When a survey drone settles after landing, its tail rests on one flat aluminium leg, and the end of that leg needs a protective shoe. The leg is 4 mm thick. Its end is level, 17 mm long fore and aft, with 2 mm corners. From the end's front corner the front edge rises forward by 0.62 mm per mm of height, and from the rear corner the rear edge rises forward by 0.49. At rest the tail puts 19 N on it, and a hard landing about 165 N, on gravel or grass. Nothing else stands near it. Crews replace it as a wearing part; 120 a year go into new aircraft.

The shoe has to take abrasion and spread 165 N over the leg's end. PA12 wears well, and printing follows the two different slopes of the leg without a tool.

It is a slanted cup that slides up along the leg and is glued on. The pocket holds 8 mm of the leg's height, with 0.15 mm for glue round it. The side walls are 1.25 mm thick, which makes the shoe 6.8 mm wide, and the front and rear walls measure about 1.5 mm along the ground.

The floor is 2 mm thick, since it does the wearing. Between the leg's rounded corners 13 x 4 mm bears on it, so the hard landing gives 165 / 52 = 3.2 MPa. Outer corners are rounded to 1 mm. Both slopes lean forward, so the foot can only go on one way round.

The model, in CadQuery:

```python
"""Tail foot, drawn in the aircraft's side view: x runs aft, y up and z across, with z = 0 in the middle of the leg.
The leg's end lies at y = 32, from its front corner at x = 800 to its rear corner at x = 817."""

import cadquery as cq

BOND = 0.15
TAIL_LEG = ((731, 184), (731, 160), (733, 144), (741, 132), (754, 127), (761, 113), (767, 85), (800, 32), (817, 32), (757, 154), (753, 166), (753, 184))
SKID_T = 4

front, rear = (cq.Vector(*TAIL_LEG[k]) for k in (7, 8))
up_front, up_rear = ((cq.Vector(*TAIL_LEG[k]) - tip) / (TAIL_LEG[k][1] - tip.y) for k, tip in ((6, front), (9, rear)))


def shoe(wall, low, high):
    """The leg's end in side view, widened by wall at front and rear, from low to high above the tip."""
    return [
        (tip + cq.Vector(s * wall, 0) + way * rise).toTuple()[:2]
        for tip, s, way, rise in ((front, -1, up_front, high), (front, -1, up_front, low), (rear, 1, up_rear, low), (rear, 1, up_rear, high))
    ]


socket = cq.Workplane("XY").polyline(shoe(BOND, 0, 9)).close().extrude(SKID_T / 2 + BOND, both=True)

result = (
    cq.Workplane("XY")
    .polyline(shoe(1.7, -2, 8))
    .close()
    .extrude(SKID_T / 2 + 1.4, both=True)
    .edges("|Z")
    .fillet(1)
    .cut(socket)
)
```
